- Carries one signal, up to 0.5 A at 5 V, from a chip's lead to a cable core in a hand-held test clip.
- Measured from the clip's hinge axis, x toward the handle and y outward:
  - the lead's upright is met at x −18.9, y 4.85, just above a foot 0.25 mm thick;
  - a slot 0.47 mm wide, with its floor at y 6.0, runs from x −19 to −3;
  - a channel from y 4.8 to 6.1, widening rearward, follows to x 18.5;
  - a groove 2.5 mm high and 0.45 mm wide, centred on y 5.45, runs from there to the handle's end at x 22.3.
- It goes in from the handle's end and must stay there when the cable is tugged.
- A 0.4 mm copper core is soldered on outside the handle, 1.27 mm from the next one.
- Leads stand unevenly: the tip must yield 0.5 mm outward under less than 2 N.
- Indoor use, 2,000 grips hoped for.
- 1,600,000 a year, at the lowest cost.

A flat blade standing on edge fits the narrow slot and needs no bends. It is stamped from 0.4 mm phosphor bronze, which is springy, conducts and solders well. At this volume a progressive die pays, and the strip is plated with nickel and a flash of gold while still on its carrier.

The blade is 1.15 mm deep and rests on the slot's floor. From x −6 its outer edge tapers away, leaving 0.5 mm of depth and 0.65 mm of free travel at the tip. At an estimated 2.5 N/mm, full travel takes 1.6 N. The worst stress is 1.6 × 9.9 / (0.4 × 1.0² / 6), about 240 MPa.

At the rear a 2.2 mm anchor stops with its shoulders against the groove's front end. Two pairs of barbs, 2.6 and 2.7 mm across, bite into the 2.5 mm groove and resist a pull. The 0.8 mm tail stands 4.7 mm out of the handle, with room for the solder joint. The tip's corners are rounded to 0.2 mm, so that it slides on the lead instead of digging in.

CAD program (CadQuery, mm):

```python
"""Contact."""

import cadquery as cq

FLOOR_Y = 6  # floor of the contact slots
TAIL_Y = 5.45
ANCHOR_X, GROOVE_SIZE = 18.5, (2.5, 0.45)  # at the handle's end, grooves hold each contact by both edges
STRIP = 0.4
TIP_X, BLADE_Y = -18.9, 4.85  # passes over the lead's foot and bears on its upright; the end is rounded, not slanted
FLEX, FLEX_X = 0.65, -6  # the tip gives so much, at 2.5 N/mm, before the floor backs it
ANCHOR_LENGTH = 3.3  # pushed in from the handle's end until its shoulders meet the grooves' ends
BARBS, BARB_LENGTH, BARB_ROOT = (0.05, 0.1), 1.3, 0.15  # how deep each pair bites into the grooves
TAIL_WIDTH = 0.8
TAIL_X = 27
BLANK_R = 0.2


def contact_outline():
    """Corners (x, y, radius) from the tip along the inner edge to the tail's end, and back along the outer edge."""
    groove, end = GROOVE_SIZE[0] / 2, ANCHOR_X + ANCHOR_LENGTH
    root = groove - BARB_ROOT
    barbs = [(ANCHOR_X + n * BARB_LENGTH, y, 0) for n, bite in enumerate(BARBS, 1) for y in (groove + bite, root)]
    rear = [(ANCHOR_X, root, 0), *barbs, (end, root, BLANK_R), (end, TAIL_WIDTH / 2, BLANK_R), (TAIL_X, TAIL_WIDTH / 2, 0)]
    return [(TIP_X, BLADE_Y, BLANK_R), (ANCHOR_X, BLADE_Y, 0), *[(x, TAIL_Y - y, r) for x, y, r in rear],
            *[(x, TAIL_Y + y, r) for x, y, r in rear[::-1]], (ANCHOR_X, FLOOR_Y, 0), (FLEX_X, FLOOR_Y, 0), (TIP_X, FLOOR_Y - FLEX, BLANK_R)]


corners = contact_outline()
rounded = [cq.Vector(x, y, 0) for x, y, radius in corners if radius]
contact = (
    cq.Workplane("XY")
    .polyline([corner[:2] for corner in corners])
    .close()
    .extrude(STRIP / 2, both=True)
    .edges("|Z")
    .filter(lambda e: any((e.Center() - corner).Length < 1e-3 for corner in rounded))
    .fillet(BLANK_R)
)

result = contact
```
